Needed: the fixed contact for the plus end of an AA cell in a children's kit. A spring at the far end pushes the cell against it with up to 5.6 N.

Take the cell floor and the back face of the guide slit as datums. The slit is 9.0 mm wide at the floor, 0.35 mm thick and 15 mm high, opening upward by 0.6 degrees a side. Its lips reach 1.75 mm from the back face and leave a window 7 mm wide. The cell's pip is about 5 mm across and at least 1 mm high, centred 7.15 mm above the floor. The pip must touch. The flat end of a reversed cell, resting on the lips, must not.

A wire or fuse leg is soldered on under the floor, which is 1.4 mm thick with a slot of 3.8 x 1.2 mm. We use 120,000 a year.

Nothing here has to flex, so mild steel DC01 does the job, and it embosses easily. The part is stamped from 0.25 mm strip and nickel plated.

The contact face must lie between two limits: behind the lips at 1.75 mm, yet within reach of a 1 mm pip. An embossed button 1 mm high puts it at 1.25 mm. A reversed cell stops 0.5 mm short, and a correct pip still has 0.5 mm in hand. The button is 4 mm across on top and 6 mm at its foot, which passes the 7 mm window, and it is centred on the cell at 7.15 mm.

Barbs at 6 mm height are 0.2 mm wider than the slit there and keep the plate from rising. Below them the plate is 8.8 mm wide and slides in freely. A 3.2 mm tail with a 1.2 mm hole runs 6.5 mm down through the floor for soldering.

CAD program (CadQuery, mm):

```python
"""Plus contact. A rigid button for the cell's pip.

Drawn lying on its back: y is the height above the cell floor, z runs from the slit's back face toward the cell.
"""

from math import radians, tan
import cadquery as cq

DRAFT = 0.6
CRUSH = 0.2
CREST = 0.3
CELL_D = 14.3
STRIP_T, CONTACT_W, CONTACT_H, CONTACT_R = 0.25, 9, 11.5, 0.8
BUTTON_D, BUTTON_H = 4, 1
TAIL_W, TAIL_L, TAIL_HOLE_D, TAIL_HOLE_Y = 3.2, 6.5, 1.2, -4.7
BARB_Z = 6
BARB_H = 0.4


def slope(height, angle=DRAFT):
    return height * tan(radians(angle))


def mirrored(*corners):
    """The right half of an outline, and then its left half."""
    return [*corners, *((-c[0], *c[1:]) for c in reversed(corners))]


def contact_edge():
    """The right half of a contact's plate, with its solder tail and the barb that bites into its guide."""
    half = CONTACT_W / 2
    tip = half + slope(BARB_Z) + CRUSH / 2
    tail = (TAIL_W / 2, -TAIL_L, CONTACT_R), (TAIL_W / 2, 0, STRIP_T)
    barb = (half - 0.1, BARB_Z - 1.5), (tip, BARB_Z - CREST), (tip, BARB_Z), (tip - BARB_H, BARB_Z, STRIP_T)
    return [*tail, (half - 0.1, 0, CONTACT_R), *barb, (tip - BARB_H, CONTACT_H, CONTACT_R)]


def contact_plate():
    """The flat plate; a corner's third number rounds it."""
    corners = mirrored(*contact_edge())
    plate = (
        cq.Workplane("XY")
        .polyline([c[:2] for c in corners])
        .close()
        .moveTo(0, TAIL_HOLE_Y)
        .circle(TAIL_HOLE_D / 2)
        .extrude(STRIP_T)
    )
    for x, y, radius in (c for c in corners if len(c) > 2):
        plate = plate.edges(cq.selectors.NearestToPointSelector((x, y, STRIP_T / 2))).fillet(radius)
    return plate


def button(z):
    return cq.Workplane(
        obj=cq.Solid.makeCone(BUTTON_D / 2 + BUTTON_H, BUTTON_D / 2, BUTTON_H, pnt=cq.Vector(0, CELL_D / 2, z))
    )


result = contact_plate().union(button(STRIP_T)).cut(button(0))
```
